Please design the barrel that holds the eye lens of a surveying telescope. Each user turns it until the crosshair is sharp, over ±7 dioptres, at 0.07 mm a dioptre. It must then keep its setting, keep rain out, and unscrew completely so that an angled eyepiece can take its place.

It goes into a brass mount. Measured inward from the mount's rear face, a smooth 16.8 mm bore runs to 4.7 mm, and an M16 x 0.75 thread from there to 10.8 mm. Beyond 14 mm sits the reticle.

The lens group is 12 mm in diameter and 14 mm long. In the middle setting its front edge belongs 9.6 mm inside the mount's face, and 10 mm must stay clear for light. Fingers turn it, sometimes gloved. 1,000 a year.

Seven dioptres are 0.5 mm, or 240 degrees of the mount's 0.75 mm thread: fine enough to set, quick enough to find. The barrel is turned from aluminium, which runs well in brass, and anodised black.

Its M16 thread is 4.8 mm long. Behind it a 16.7 mm land fills the mount's bore and carries a groove for an O-ring of 1 mm cord. The groove's root is 15.0 mm, so the ring is squeezed by only 0.1 mm. Greased, that seals and holds the setting, yet fingers still turn it.

The rim is 24 mm in diameter, 5.5 mm long and knurled, with 94 straight grooves of 0.8 mm pitch, 0.35 mm deep: smooth, it would lack the grip that gloved fingers need. It stands 0.5 mm off the mount in the middle setting and so is the stop at −7 dioptres. Outward there is no stop, and the barrel unscrews.

The lens group drops into a 12 mm bore from the eye's side, against a shoulder with a 10 mm opening, and lies below the rim's end, safe from scratches. A bead of elastic adhesive all round its rear edge holds it there and keeps rain from passing it.

The model, in CadQuery:

```python
"""Eyepiece. Screws in and out by its knurled rim until the reticle is sharp; its O-ring seals it and keeps the setting.
z runs toward the eye, from the telescope's tilt axis; the mount's rear face is at MOUNT_END. Drawn in the middle setting."""

import cadquery as cq

TURNING_SQUEEZE = 0.1
MOUNT_BORE = 16.8
MOUNT_END = 76
EYEPIECE_THREAD_D, EYEPIECE_THREAD, EYEPIECE_SEAL_Y, EYEPIECE_END, DIOPTRE_TRAVEL = 16, (65.6, 70.4), 74, 82, 0.5
EYE_LENS_D = 12
EYE_LENS_Y = 66.4
EYEPIECE_RIM_D = 24
KNURL_GROOVES, KNURL_CUTTER = 94, 0.5  # 0.8 pitch; a square cutter on its corner goes 0.35 deep


def turn(start, outside, bore=(), edge=0.3):
    """A turned body about Z from start: steps (diameter, up to z) outside and in the bore. Every outer corner is chamfered."""
    def stair(steps):
        levels = [start, *(z for _, z in steps)]
        return [(d / 2, z) for (d, _), low, high in zip(steps, levels, levels[1:]) for z in (low, high)]
    corners, points = [cq.Vector(p) for p in stair(outside) + stair(bore or [(0, outside[-1][1])])[::-1]], []
    for a, b, c in zip(corners[-1:] + corners, corners, corners[1:] + corners):
        size = min(edge, 0.45 * (b - a).Length, 0.45 * (c - b).Length)
        outer = b.x > 0 and (b - a).cross(c - b).z > 0 and size >= 0.15
        points += [b + (a - b).normalized() * size, b + (c - b).normalized() * size] if outer else [b]
    return cq.Workplane("XZ").polyline([(p.x, p.y) for p in points]).close().revolve(360, (0, 0), (0, 1))


def seal_root(bore):
    """Groove of a turning seal's O-ring, whose cord is 1 mm."""
    return bore - 2 * (1 - TURNING_SQUEEZE)


(start, end), land, root = EYEPIECE_THREAD, MOUNT_BORE - 0.1, seal_root(MOUNT_BORE)
barrel = turn(
    start,
    [(EYEPIECE_THREAD_D, end), (EYEPIECE_THREAD_D - 1.2, end + 1.5), (land, EYEPIECE_SEAL_Y - 0.75), (root, EYEPIECE_SEAL_Y + 0.75),
     (land, MOUNT_END + DIOPTRE_TRAVEL), (EYEPIECE_RIM_D, EYEPIECE_END)],
    [(EYE_LENS_D - 2, EYE_LENS_Y), (EYE_LENS_D, EYEPIECE_END)],
    0.25,
)

# straight knurl; only the rim reaches out to the cutters
knurl = (
    cq.Workplane("XY")
    .polarArray(EYEPIECE_RIM_D / 2, 0, 360, KNURL_GROOVES)
    .polygon(4, KNURL_CUTTER * 2 ** 0.5)
    .extrude(EYEPIECE_END + 1)
)

result = barrel.cut(knurl)
```
